Staff must find the main buttons on the dark grey side of a cleaning robot's console at a glance in a dim hall. We want a light panel behind them on the console's side, 200 a year.

Measure from the console's top rear corner: first number up the sloping top edge, second square down from it. Three push buttons sit at (52, 43), (52, 80) and (97, 88), a key switch at (112, 43) and a pilot lamp at (132, 74). The buttons and the key switch fit 22 mm holes and have heads up to 28 mm across. The lamp fits an 8 mm hole. All are tightened by nuts behind the 2 mm steel side, which has the same holes.

You have room from 0 to 160 along the edge and down to 120, where a signal lamp begins. The steel side takes the finger's push. Wet hands and cleaning cloths are normal.

The steel side behind it carries the load, so this panel only has to be flat, light in colour and proof against wet hands. I cut it by laser from 2 mm aluminium 5052 and powder coat it white. A scratch then shows no rust.

It measures 150 × 102 mm with 3 mm corners, from 8 to 158 along the edge and from 8 to 110 down. That surrounds all five devices. The tightest margin is under the lowest button, whose head stays at least 8 mm inside the edge.

Four holes are 22.3 mm and one is 8.3 mm, in line with those in the side. The panel has no screws of its own: the nuts of the buttons and the key switch clamp it against the steel. Four of them also keep it from turning.

CAD program (FreeCAD, mm):

```python
"""Switch plate, drawn in its place on the robot's right: x forward, y to the left, z up, origin on the floor under the drive axle.

DESK_AT is the console's top rear corner; from there, distances down from the sloping edge are negative.
"""

import FreeCAD as App
import Part
from FreeCAD import Vector

DESK_AT = (-662, 0, 826)
DESK_TILT = 15
CONSOLE_HALF = 130
BUTTONS, KEY_AT, PILOT_AT = [(52, -43), (52, -80), (97, -88)], (112, -43), (132, -74)  # from the top rear corner, along the slope


def block(x0, x1, y0, y1, z0, z1, r):
    box = Part.makeBox(x1 - x0, y1 - y0, z1 - z0, Vector(x0, y0, z0))
    corners = [e for e in box.Edges if e.BoundBox.ZLength > (z1 - z0) / 2]
    return box.makeFillet(r, corners)


def rods(d, z0, z1, spots):
    return [Part.makeCylinder(d / 2, z1 - z0, Vector(x, y, z0)) for x, y in spots]


SIDE = App.Placement(Vector(0, 0, 0), App.Rotation(Vector(1, 0, 0), 90))
DESK = App.Placement(Vector(*DESK_AT), App.Rotation(Vector(0, 1, 0), -DESK_TILT))  # the console's top, x up its slope
DESK_SIDE = DESK * SIDE


def desk_cutouts():
    return rods(22.3, 120, 140, [*BUTTONS, KEY_AT]) + rods(8.3, 120, 140, [PILOT_AT])


panel = block(8, 158, -110, -8, CONSOLE_HALF, CONSOLE_HALF + 2, 3)
for hole in desk_cutouts():
    panel = panel.cut(hole)

result = panel.transformed(DESK_SIDE.toMatrix())
Part.show(result)
```
